The magnet body of a spring-closed holding brake houses the coil that opens it. Measure from its mounting face. It centres in a 96 mm register 3.5 mm deep, which then widens beyond 101 mm, and three M4 screws hold it from the front on an 86 mm circle. A steel armature, 96 mm across, lies 30.25 mm behind that face. Three more M4 screws for the armature's guides enter from the rear in line with the first. Six springs, 7.2 mm across, 22.25 long and 125 N each, push the armature away from the same circle. A 25 mm hub turns through the middle. The coil has 930 turns of 0.425 mm wire and must beat 726 N across a 0.45 mm gap, hot, at 0.675 A. Its two leads leave forward, 32 mm from the axis and 30 degrees anticlockwise from one of the screws, seen from the rear. 3,000 a year.

The body is also the magnetic circuit, so it is soft S235, turned from bar and zinc-plated. It is 30 mm long, which leaves the armature its 0.25 mm stroke.

A groove from 52 to 76 mm across, 23 deep, takes the coil. The 7 mm back behind it carries about 1.4 T. With 628 ampere-turns across a 0.45 mm gap, the poles pull with about 1.1 kN before losses in the iron. The true pull is still to be measured.

Spring pockets, 7.6 mm wide and 22 deep, fit in the outer pole. They leave 1.2 mm to the groove and, at the tightest place, the chamfered rim of the pole face, 0.9 mm to the outside, so their position matters.

The three M4 holes run right through and are threaded from both ends, so one set serves mounting and guides. The first 12 mm of the outside is turned to 95.85 mm to enter the register. The 29 mm bore clears the hub by 2 mm.

The model, in build123d:

```python
"""Brake pot."""

import math
from build123d import *

LEAD_IN = 0.5
TAP_DRILL = {3: 2.5, 4: 3.3, 5: 4.2, 6: 5, 8: 6.8}
POT_OD, POT_BORE, POT_L = 96, 29, 30
POT_SPIGOT_L, POT_PLAY, POT_RIM_D = 12, 0.15, 96.4  # only the spigot is a fit
COIL_GROOVE = (52, 76, 23)  # inside, outside, deep
SPACER_CIRCLE = 86
SPACER_START = 30
POT_THREADS = (9.5, 14)  # M4, from the back and from the pole faces
SPRINGS, SPRING_POCKET_D, SPRING_POCKET = 6, 7.6, 22
POT_LEAD_D, POT_LEAD_ANGLE = 4.5, 60  # the potting fills this hole round the leads
ON_BASE = (Align.CENTER, Align.CENTER, Align.MIN)
HANGING = (Align.CENTER, Align.CENTER, Align.MAX)


def polar(r, angle):
    return r * math.cos(math.radians(angle)), r * math.sin(math.radians(angle))


def ring_of(circle, count, start=0):
    return [polar(circle / 2, start + k * 360 / count) for k in range(count)]


SPACERS = ring_of(SPACER_CIRCLE, 3, SPACER_START)
POT_LEAD_AT = polar(sum(COIL_GROOVE[:2]) / 4, POT_LEAD_ANGLE)


def outline(points, plane=Plane.XY):
    """A face through points (u, v); a third number rounds that corner."""
    with BuildSketch(plane) as face:
        Polygon(*[p[:2] for p in points], align=None)
        for p in points:
            if len(p) > 2:
                fillet(face.vertices().sort_by_distance((*p[:2], 0))[0], p[2])
    return face.sketch


def section(points):
    """The half section of a round piece, through points (r, z)."""
    return outline(points, Plane.XZ)


SPRING_SEATS = ring_of(SPACER_CIRCLE, SPRINGS)
POT_SPIGOT_R = (POT_OD - POT_PLAY) / 2
POT_SPIGOT = [(POT_SPIGOT_R - LEAD_IN, 0), (POT_SPIGOT_R, LEAD_IN), (POT_SPIGOT_R, POT_SPIGOT_L), (POT_RIM_D / 2, POT_SPIGOT_L + 1)]

inside, outside, deep = COIL_GROOVE
r = POT_RIM_D / 2
with BuildPart() as pot:
    revolve(section([(POT_BORE / 2, 0), *POT_SPIGOT, (r, POT_L - LEAD_IN), (r - LEAD_IN, POT_L), (POT_BORE / 2, POT_L)]), Axis.Z)
    with BuildSketch(Plane.XY.offset(POT_L)):
        Circle(outside / 2)
        Circle(inside / 2, mode=Mode.SUBTRACT)
    extrude(amount=-deep, mode=Mode.SUBTRACT)
    with Locations(*[(x, y, POT_L) for x, y in SPRING_SEATS]):
        Cylinder(SPRING_POCKET_D / 2, SPRING_POCKET, align=HANGING, mode=Mode.SUBTRACT)
    with Locations(*SPACERS):
        Hole(TAP_DRILL[4] / 2)
        Cylinder(4 / 2, POT_THREADS[0], align=ON_BASE, mode=Mode.SUBTRACT)
        with Locations((0, 0, POT_L)):
            Cylinder(4 / 2, POT_THREADS[1], align=HANGING, mode=Mode.SUBTRACT)
    with Locations(POT_LEAD_AT):
        Hole(POT_LEAD_D / 2)

result = pot.part
```
